When a furnace shutter is parked, a pin must block its crank so that the arm can't drift if air fails. The pin slides in a block with a Ø8 bore 12 mm long, which widens behind to a pocket Ø9 x 6; the crank's tail ends 2 mm in front of the block's face, its flank 4.5 from the bore's axis, and the pin must be level with that face when drawn back. An air cylinder moves it by 10 mm through a rod with an M4 end and a lock nut, which may not reach the pocket's floor, and if the swing cylinder is fed by mistake the tail presses sideways with 126 N, 6 mm out from the face; 120 a year, in clean-room air.

Nothing pushes this pin back along its axis, so a plain cylinder is enough. I turn it from 304, which needs no coating, to Ø7.92. That gives 0.08 of play in the bore and 0.54 beside the tail.

Its length is 24: locked, 10 stand out, 12 fill the bore and 2 keep the nut off the pocket's floor. Of the 10, 8 overlap the tail. A 1 mm chamfer at the tip lets it enter even if the tail stands up to 1.5 out of place.

The sideways push bends it at the block's face: 126 N x 6 mm / 49 mm³ = 15 MPa. The rod's M4 thread is 10 deep, and its core hole ends 12.6 from the tip. The pin is therefore solid where it bends, 10 from the tip.

CAD program (FreeCAD, mm):

```python
"""Lock pin."""

import FreeCAD as App
import Part
from FreeCAD import Vector

PITCH = {2: 0.4, 3: 0.5, 4: 0.7, 5: 0.8, 6: 1, 8: 1.25}
PLAY = 0.04
LOCK_PIN_D = 8
LOCK_PIN_L = 24
LOCK_PIN_CHAMFER = 1
LOCK_TAP = 10


def drill(shape, d, depth, top):
    """A hole down from the height top."""
    return shape.cut(Part.makeCylinder(d / 2, depth, Vector(0, 0, top - depth)))


def tap(shape, d, depth, top):
    """A blind thread, its core hole two pitches deeper."""
    shape = drill(shape, d, depth, top)
    return drill(shape, d - PITCH[d], depth + 2 * PITCH[d], top)


pin = Part.makeCylinder((LOCK_PIN_D - 2 * PLAY) / 2, LOCK_PIN_L)
bottom = [e for e in pin.Edges if e.BoundBox.ZMax < LOCK_PIN_L / 2]
pin = pin.makeChamfer(LOCK_PIN_CHAMFER, bottom)
pin = tap(pin, 4, LOCK_TAP, LOCK_PIN_L)

result = pin
Part.show(result)
```
